Insulating barriers hang between the phases of our switchgear, screwed to a wall along one edge only. Their lower edges need something to stop them swinging sideways toward live metal. I want one part that holds four of them.

It is carried by the upright flank of a steel rail, 906 mm long and 42 mm high, whose upper edge is bent to a 6 mm radius. Measure from the middle of the rail's top. The barriers are 4.76 mm thick and stand square to the rail at ±120 and ±360 mm, with their lower edges level with its top. They are lowered in from above by hand, with little view of the foot, and may be 4 mm off to either side.

Live copper passes 220 mm above the rail's top. This part is earthed and must stay 191 mm from it. The compartment is closed, but condensation forms. Quantity: 6,000 a year.

Four slots in one flat plate hold the four barriers at their 240 mm pitch, with no bending and no loose pieces. The plate is laser cut from 3.04 mm mild steel, 768 mm long, welded to the rail's flank and zinc plated with it.

Each slot is 6 mm wide, which leaves a 4.76 mm barrier 0.6 mm on each side. Its floor lies 2 mm below the barrier's edge, so the barrier doesn't stand on the comb. Its own screws hold it, but its edge is level with the rail's top, which it crosses, and may rest there. Toward the top the slot opens to 14 mm, so a sheet that comes down 4 mm off is led in.

The horns beside the slots rise 22 mm above the rail. That leaves 220 − 22 = 198 mm to the live copper, where 191 mm is needed. Between the horns the plate is cut down to 4 mm below the rail's top. It reaches 26 mm down the flank, past the rail's bend, and so has flat metal to be welded to.

The part in FreeCAD (millimetres):

```python
"""Barrier comb. Its slots hold the barriers' lower edges"""

import math
import FreeCAD as App
import Part
from FreeCAD import Vector

T = 3.04
PITCH = 240
PHASES = tuple(235 + k * PITCH for k in range(3))
BETWEEN = tuple(PHASES[0] + (k - 0.5) * PITCH for k in range(4))
COMB_SLOT, COMB_HORN, COMB_DROP, COMB_THROAT, COMB_TIP = 6, 24, 26, 12, 22


def outline(points):
    """A closed face through (u, v, corner radius)."""
    corners = []
    for k, (u, v, radius) in enumerate(points):
        here = Vector(u, v, 0)
        before, after = points[k - 1], points[(k + 1) % len(points)]
        a = (Vector(before[0], before[1], 0) - here).normalize()
        b = (Vector(after[0], after[1], 0) - here).normalize()
        half = a.getAngle(b) / 2
        run = radius / math.tan(half)
        middle = here + (a + b).normalize() * (radius / math.sin(half) - radius)
        corners.append((here + a * run, middle, here + b * run))
    edges = []
    for this, following in zip(corners, corners[1:] + corners[:1]):
        edges.append(Part.Arc(*this).toShape())
        edges.append(Part.LineSegment(this[-1], following[0]).toShape())
    return Part.Face(Part.Wire(edges))


def symmetric(points):
    """The points of a right half, after their mirror images."""
    return [(-u, *rest) for u, *rest in reversed(points)] + points


half, slit = 1.5 * PITCH + COMB_HORN, COMB_SLOT / 2
horns = symmetric([(slit, -2, 2), (slit, COMB_THROAT, 2), (slit + 4, COMB_TIP, 2), (COMB_HORN - 8, COMB_TIP, 3), (COMB_HORN, -4, 2)])
top = [(x - PHASES[1] + u, v, r) for x in BETWEEN for u, v, r in horns]
comb = outline([(-half, -COMB_DROP, 3), (half, -COMB_DROP, 3), *reversed(top)]).extrude(Vector(0, 0, T))

result = comb
Part.show(result)
```
